Design the roof of a 900 mm wide cabinet, which also closes the front above two sliding doors. Positions are from the centreline, the front plane and the roof's upper face. The side panels' front posts have inner faces at ±430 mm, reaching 12 mm back; their rear lips reach in to ±414 mm. The sides take M4 screws 83 and 323 mm back, 20 mm down, in channels whose inner faces also lie at ±430 mm. The back panel's inner face lies 394 mm back, with M4 screws at ±60 and ±380 mm, 25 mm down. Two door tracks, 24 mm wide and 856 mm long, hang below, centred 25 and 51 mm back, and take up to 50 N sideways. The doors' upper edges, 38 mm down, must be hidden. Two 6 mm wall screws are driven from inside at ±37 mm, 25 mm down, and the wall fixing pulls 82 N on the screws at ±60 mm. Yearly need: 20,000.

A tray folded from one 0.6 mm DC01 sheet meets all these faces, and a turret punch and press brake make it without a dedicated die. It is powder coated after the tracks are welded on, and with them four M4 weld nuts inside the rear flange, which take the back's screws.

The front fold is 40 mm deep, 2 mm past the doors' upper edges, with a 12 mm return to stiffen it. The end flanges are 28 mm deep and run to 6 mm behind the front plane, so they carry the header and tracks well forward of the nearest screws, which sit 83 mm back.

The rear flange is 40 mm deep and is cut back to ±413.2 mm, clear of the sides' lips. Screw holes are 4.5 mm. Two 15 mm holes let the wall screws and their driver through. The sheet is sized for the doors' guidance, not for goods stored on the roof.

The part in CadQuery (millimetres):

```python
"""Top, its upper face at z = 0 and the centreline at y = 0. The front faces +x; the front plane is at x = 200."""

import cadquery as cq

WIDTH, DEPTH, HEIGHT = 900, 400, 1850
HEADER = 40
POST = 20
RETURN = 12
THIN = 0.6
STRIP = 1.2
END_GAP = 0.8
RELIEF = 2
REBATE, BACK_LIP = 6, 16  # the back and its screw heads lie in a rebate
FRONT, REAR, INNER = DEPTH / 2, REBATE - DEPTH / 2, WIDTH / 2 - POST
M4_CLEAR = 4.5
CHANNEL_X = -3
CHANNEL_SCREW_X, CHANNEL_SCREW = (-120, 120), 20
TOP_FLANGE = 28
REAR_FLANGE = 40
FLANGE_END = FRONT - RETURN / 2  # the end flanges run on to the posts, and carry tracks and header
BACK_Z = 950
BACK_ROW, BACK_SCREW_Y = 875, (60, 380)
ANCHOR_Y = 37
ANCHOR_ACCESS = 15


def section(points, t, start, length):
    """Sheet of thickness t, folded square at each point; the metal lies on the left of the path."""
    points = [cq.Vector(*p) for p in points]
    left = [cq.Vector(0, 0, t).cross((b - a).normalized()) for a, b in zip(points, points[1:])]
    inside = [p + before + after for p, before, after in zip(points, [cq.Vector()] + left, left + [cq.Vector()])]
    sheet = start.polyline(points + inside[::-1]).close().extrude(length)
    for corners, radius in ((points[1:-1], 2 * t), (inside[1:-1], t)):
        for p in corners:
            middle = start.plane.toWorldCoords(p + cq.Vector(0, 0, length / 2))
            sheet = sheet.edges(cq.selectors.NearestToPointSelector(middle.toTuple())).fillet(radius)
    return sheet


rear = REAR + THIN + RELIEF
row = BACK_Z + BACK_ROW - HEIGHT
ends = [(REAR, -INNER), (REAR, INNER)]

# Fascia, face and rear flange, relieved at the ends
top = section(
    [(FRONT - RETURN, -HEADER), (FRONT, -HEADER), (FRONT, 0), (REAR, 0), (REAR, -REAR_FLANGE)],
    THIN,
    cq.Workplane("XZ", origin=(0, INNER - END_GAP, 0)),
    2 * (INNER - END_GAP),
)
for x, y in ((rear - REAR, BACK_LIP + END_GAP), (FLANGE_END + RELIEF - REAR, THIN + RELIEF)):
    top = top.cut(cq.Workplane("XY").pushPoints(ends).rect(2 * x, 2 * y).extrude(-REAR_FLANGE))

# End flanges for the side channels
top = top.union(
    section(
        [(INNER, -TOP_FLANGE), (INNER, 0), (-INNER, 0), (-INNER, -TOP_FLANGE)],
        THIN,
        cq.Workplane("YZ", origin=(rear, 0, 0)),
        FLANGE_END - rear,
    )
)

# Screw holes for the channels and the back, and access to the anchors
top = top.cut(
    cq.Workplane("XZ", origin=(CHANNEL_X, INNER, -CHANNEL_SCREW))
    .pushPoints([(x, 0) for x in CHANNEL_SCREW_X])
    .circle(M4_CLEAR / 2)
    .extrude(2 * INNER)
)
for places, d in ((BACK_SCREW_Y, M4_CLEAR), ((ANCHOR_Y,), ANCHOR_ACCESS)):
    top = top.cut(
        cq.Workplane("YZ", origin=(REAR, 0, row))
        .pushPoints([(hand * y, 0) for hand in (-1, 1) for y in places])
        .circle(d / 2)
        .extrude(STRIP)
    )

result = top
```
